Four cameras on each sewer drone are screwed into openings in thin walls, and each joint must keep out spray; that makes 120 seals a year. Measured from the camera's axis, the opening is 19.6 mm square, the camera's flange is 26 x 38 mm, and two round stops, 6 mm across and 16 mm either side of the axis along the flange, hold the flange 1 mm off the wall.

Two small screws can't press hard on a seal, so it has to be soft. I cut it from self-adhesive closed-cell foam, 1.5 mm thick. The stops squeeze it by a third to 1 mm, however tight the screws are.

The screws stand outside the sealed area. The frame can therefore end between the two stops and needs no screw holes, which would be leak paths. It is 26 mm wide like the flange and 25.7 mm long, which leaves 0.15 mm to each stop. The stops thus also centre it lengthwise when it is stuck on.

The window is 19.6 mm square, the same as the opening, so no foam hangs in the camera's way. That leaves a band at least 3 mm wide all round. The outer corners are rounded to 2 mm.

The part in CadQuery (millimetres):

```python
"""Camera gasket."""

import cadquery as cq

PLAY = 0.3  # a side round the camera's body, but in all between the two stops
SEAL_FREE = 1.5
CAMERA_BODY, CAMERA_FLANGE, CAMERA_HOLES, CAMERA_STOP_D = (19, 19, 10), (26, 38, 2), 32, 6


def slab(size, r, z0, z1):
    """A plate with round corners between two heights."""
    return cq.Workplane("XY", origin=(0, 0, z0)).rect(*size).extrude(z1 - z0).edges("|Z").fillet(r)


def frame_gasket(size, r, window, window_r):
    return slab(size, r, 0, SEAL_FREE).cut(slab(window, window_r, 0, SEAL_FREE))


CAMERA_GASKET = ((CAMERA_FLANGE[0], CAMERA_HOLES - CAMERA_STOP_D - PLAY), 2, [v + 2 * PLAY for v in CAMERA_BODY[:2]], 0.5)

result = frame_gasket(*CAMERA_GASKET)
```
